- Needed: 2,500 a year, five to a drone.
- Job: a post on the body's floor plate that takes one sideways screw of the plastic canopy.
- Datum: top of the floor plate, and the inside of the canopy's skirt at its rim, 2 mm above the plate.
- The skirt leans inward by 3° as it rises and is 2.5 mm thick. Its M3 x 8 screw comes in square to it, 21.4 mm above the plate.
- The plate has two 3.4 mm holes, 8 and 18 mm in from the skirt, for M3 x 10 screws from below. The plate is 2.5 mm thick.
- A foam gasket, 3 mm high when free, lies on the plate and reaches 3.5 mm in from the skirt.
- Load: 14 N in any direction, the canopy's share of a hard landing.
- The canopy comes off often for service, outdoors.

Loads are small; what counts is a metal thread that survives many openings, and a face that meets a leaning wall. I cut the side view from 8 mm 6061-T6 plate by laser. That gives the 3° lean and the step over the gasket at no extra cost, and leaves only three holes to drill and tap on edge in a jig.

The foot is 18 mm long and 9 mm high. It starts 4 mm in from the skirt, 0.5 mm clear of the gasket; above the foam the post steps out to meet the wall. The post is 27.5 mm tall, 6 mm above the canopy's screw.

The foot's threads are 9 mm deep, for the 7.5 mm of screw that comes through the plate. The canopy's thread goes right through the post, and its screw engages 5.5 mm. In 8 mm plate an M3 thread keeps 2.5 mm of metal on each side. The posts are tumbled and anodised.

CAD program (build123d, mm):

```python
"""Canopy pillar, lying on its side: y is the height over the floor plate, and x = 0 is the skirt's inside at its rim, with +x pointing out of the body."""

import math
from build123d import *

PITCH = {3: 0.5, 4: 0.7, 5: 0.8, 6: 1}  # ISO 261 coarse threads
EDGE = 0.5  # gap between the gasket and the foot
SHELL_WALL, SHELL_DRAFT = 2.5, 3
PILLAR_T, PILLAR_H, PILLAR_FOOT, PILLAR_SCREWS, PILLAR_TAP = 8, 27.5, (22, 9), (8, 18), 9  # from the skirt inward
SKIRT_Z = -6
GASKET_T, GASKET_SET, GASKET_W = 3, 2, 6  # closed-cell foam, free and fitted thickness
FLOOR_Z = -27.5
UP = (Align.CENTER, Align.CENTER, Align.MIN)
ALONG_Y = (-90, 0, 0)


def sin(a):
    return math.sin(math.radians(a))


def cos(a):
    return math.cos(math.radians(a))


def tan(a):
    return math.tan(math.radians(a))


def rounded(points, plane=Plane.XY):
    """A face through (x, y) or (x, y, corner radius)."""
    with BuildSketch(plane) as face:
        Polygon(*[p[:2] for p in points], align=None)
        for x, y, r in [p for p in points if len(p) > 2 and p[2]]:
            fillet(face.vertices().sort_by_distance((x, y, 0))[0], r)
    return face.sketch


def pillar_face(y):
    """The skirt's inside at a height over the bottom plate, from where it is at the rim."""
    return (GASKET_SET - y) * tan(SHELL_DRAFT)


def pillar_outline():
    """A post whose face leans with the skirt, and whose foot stands clear of the gasket."""
    length, foot = PILLAR_FOOT
    toe = SHELL_WALL - GASKET_W - EDGE
    return rounded([(-length, 0), (toe, 0), (toe, GASKET_T), (pillar_face(GASKET_T), GASKET_T), (pillar_face(PILLAR_H), PILLAR_H, 2), (-foot, PILLAR_H, 1), (-foot - 4, foot, 3), (-length, foot, 1)])


PILLAR_HOLE_H = SKIRT_Z - FLOOR_Z - SHELL_WALL * sin(SHELL_DRAFT)
PILLAR_HOLE = Plane((pillar_face(PILLAR_HOLE_H), PILLAR_HOLE_H, PILLAR_T / 2), z_dir=(-cos(SHELL_DRAFT), -sin(SHELL_DRAFT), 0))

with BuildPart() as pillar:
    extrude(pillar_outline(), amount=PILLAR_T)
    with Locations(PILLAR_HOLE):
        Cylinder(3 / 2, PILLAR_FOOT[0], align=UP, mode=Mode.SUBTRACT)
    with Locations(*[Location((-x, 0, PILLAR_T / 2), ALONG_Y) for x in PILLAR_SCREWS]):
        Cylinder(3 / 2, PILLAR_TAP, align=UP, mode=Mode.SUBTRACT)
        Cylinder((3 - PITCH[3]) / 2, PILLAR_TAP + 3, align=UP, mode=Mode.SUBTRACT)

result = pillar.part
```
